In the tilt drive of a machine table, a pinion on the layshaft turns a 64-tooth straight gear of module 2.5 at half its own speed, with 120 N m at peak, both ways, at up to 1,200 rpm in oil. From the layshaft's shoulder (z 0), the shaft is 30.03 mm in diameter, for a press fit, with an 8 x 7 key, 25 long, centred at z 18, and the next wheel's hub begins at z 36; the driven gear's axis is 120 away. That gear is 30 wide from z 0 and moves along its axis, from 2 back to 6 forward, when wear is taken up; the pair should have 0.16 of backlash, and 20 pinions a year are needed.

Half the speed of 64 teeth means 32 teeth, and at module 2.5 that gives the 120 centres. The pinion is 36 wide, so the driven gear's 30 mm stays in full mesh when it has moved 6 forward.

At the 40 mm pitch radius, 120 N m makes 3.0 kN. On a 30 mm face that is about 650 MPa of contact pressure, near the limit of a heat-treated steel and easy for a hardened one. So I take 16MnCr5, turned, broached and hobbed, then case-hardened, with the bore ground afterwards to 30 mm, 0.03 under the shaft, for the press fit. Each tooth is thinned by 0.08, half the pair's backlash.

The keyway runs right through, so it can be broached, and leaves 18 mm of metal under the teeth. The tooth ends are bevelled by 1.5, which protects the hard edges.

The part in build123d (millimetres):

```python
"""Tilt pinion. Here the layshaft's shoulder is at z = 334, and the pinion ends at 370."""

import math
from typing import NamedTuple
from build123d import *

HOUSING_T = 285
CRADLE_H = 300
WORM_MODULE = 5
WHEEL_TEETH = 120
WORM_D = 80
WORM_Z = -118
WORM_Y = (WORM_MODULE * WHEEL_TEETH + WORM_D) / 2
MODULE, PRESSURE_ANGLE, BACKLASH, GEAR_BORE, TOOTH_BEVEL = 2.5, 20, 0.08, 30, 1.5
FAST_MODULE, MOTOR_TEETH, LAY_TEETH, FAST_CENTRES = 2, 26, 104, 137.5  # the first stage is helical
HELIX = math.degrees(math.acos(FAST_MODULE * (MOTOR_TEETH + LAY_TEETH) / 2 / FAST_CENTRES))
STAGE_2 = (334, 364)
STAGE_1 = (380, 404)
LOCK_BORE, LOCK_D, LOCK_W = 35, 60, 20  # the locking assembly of the gear on the worm
GEAR_KEY_W = 8
KEYWAY = 3.3


class Train(NamedTuple):
    """One axis's gears: the places (y, z) of worm, layshaft and motor, and the teeth of the second stage."""
    worm: tuple
    lay: tuple
    motor: tuple
    pinion: int
    gear: int


def train(side, z, pinion, gear):
    y = WORM_Y - math.sqrt((MODULE * (pinion + gear) / 2) ** 2 - (z - WORM_Z) ** 2)
    return Train((side * WORM_Y, WORM_Z), (side * y, z), (side * (y - FAST_CENTRES), z), pinion, gear)


TILT_TRAIN = train(-1, -HOUSING_T / 2, 32, 64)  # 4 x 2 x 120 = 960
ROTARY_TRAIN = train(1, -CRADLE_H / 2, 60, 75)  # 4 x 1.25 x 120 = 600
TRAINS = (TILT_TRAIN, ROTARY_TRAIN)
UP = (0, 0, 1)


def polar(r, angle):
    return r * math.cos(math.radians(angle)), r * math.sin(math.radians(angle))


def bevelled(profile):
    """The corners of a profile; a third number chamfers that corner."""
    out = []
    for before, corner, after in zip(profile[-1:] + profile[:-1], profile, profile[1:] + profile[:1]):
        if len(corner) == 2:
            out.append(corner)
            continue
        for other in (before, after):
            share = corner[2] / math.dist(corner[:2], other[:2])
            out.append((corner[0] + (other[0] - corner[0]) * share, corner[1] + (other[1] - corner[1]) * share))
    return out


def half_section(profile):
    with BuildSketch(Plane.XZ) as section:
        with BuildLine():
            Polyline(*bevelled(profile), close=True)
        make_face()
    return section.sketch


def teeth(plane, module, count, helix=0):
    """An involute gear's outline, with a tooth on +X."""
    slant = math.cos(math.radians(helix))
    pitch = module * count / 2 / slant
    base, root, tip = pitch * math.cos(math.atan(math.tan(math.radians(PRESSURE_ANGLE)) / slant)), pitch - 1.25 * module, pitch + module
    involute = lambda r: math.degrees(math.tan(a := math.acos(min(base / r, 1))) - a)
    flank = lambda r: 90 / count - math.degrees(BACKLASH / 2 / pitch) + involute(pitch) - involute(r)
    low, edges = max(base, root), []
    for k in range(count):
        point = lambda r, side, k=k: polar(r, 360 * k / count + side * flank(r))
        for side in (-1, 1):
            edges.append(Edge.make_three_point_arc(*(point(r, side) for r in (low, 0.6 * low + 0.4 * tip, tip))))
            if root < base:
                edges.append(Edge.make_line(point(root, side), point(low, side)))
        edges.append(Edge.make_line(point(tip, -1), point(tip, 1)))
        edges.append(Edge.make_line(point(root, 1), point(root, -1, k + 1)))
    return plane * Face(Wire(edges))


def tip_radius(count, module=MODULE, helix=0):
    return module * (count / 2 / math.cos(math.radians(helix)) + 1)


class Gear(NamedTuple):
    """A gear: its teeth from z0 to z1, its bore, its hub's radius and end (0 without one), and its module and helix angle."""
    count: int
    z0: float
    z1: float
    bore: float = GEAR_BORE
    hub: float = 0
    hub_end: float = 0
    module: float = MODULE
    helix: float = 0

    def ends(self):
        return min(self.z0, self.hub_end or self.z0), max(self.z1, self.hub_end)

    def keyed(self):
        return self.bore != LOCK_BORE

    def inside(self):
        """Its bore from z0 to z1; without a key, it widens for the locking assembly."""
        (z0, z1), r = self.ends(), self.bore / 2
        return [(r, z0, 0.5), *([(r, z1, 0.5)] if self.keyed() else [(r, z1 - LOCK_W), (LOCK_D / 2, z1 - LOCK_W), (LOCK_D / 2, z1, 0.5)])]


LAY_WHEEL = Gear(LAY_TEETH, *STAGE_1, hub=25, hub_end=STAGE_2[1] + 6, module=FAST_MODULE, helix=-HELIX)
TILT_PINION, ROTARY_PINION = (Gear(t.pinion, STAGE_2[0], LAY_WHEEL.hub_end) for t in TRAINS)
g = TILT_PINION

(z0, z1), width, tip = g.ends(), g.z1 - g.z0, tip_radius(g.count, g.module, g.helix)
twist = math.degrees(2 * width * math.sin(math.radians(g.helix)) / g.module / g.count)
outline = teeth(Plane.XY.offset(g.z0).rotated((0, 0, -twist / 2)), g.module, g.count, g.helix)
with BuildPart() as piece:
    if g.helix:
        add(Solid.extrude_linear_with_rotation(outline, (0, 0, g.z0), (0, 0, width), twist))
    else:
        extrude(outline, amount=width, dir=UP)
    revolve(half_section([(0, g.z0), (tip + 1, g.z0, TOOTH_BEVEL + 1), (tip + 1, g.z1, TOOTH_BEVEL + 1), (0, g.z1)]), Axis.Z, mode=Mode.INTERSECT)
    if g.hub:
        revolve(half_section([(0, z0), (g.hub, z0), (g.hub, z1, 1) if z1 > g.z1 else (g.hub, z1), (0, z1)]), Axis.Z)
    outside = [(g.hub or LOCK_D, z1), (g.hub or LOCK_D, z0)]
    revolve(half_section([(0, z0), *bevelled(g.inside() + outside)[:-2], (0, z1)]), Axis.Z, mode=Mode.SUBTRACT)
    if g.keyed():
        with Locations((0, 0, z0)):
            Box(g.bore / 2 + KEYWAY, GEAR_KEY_W, z1 - z0, align=(Align.MIN, Align.CENTER, Align.MIN), mode=Mode.SUBTRACT)

result = piece.part
```
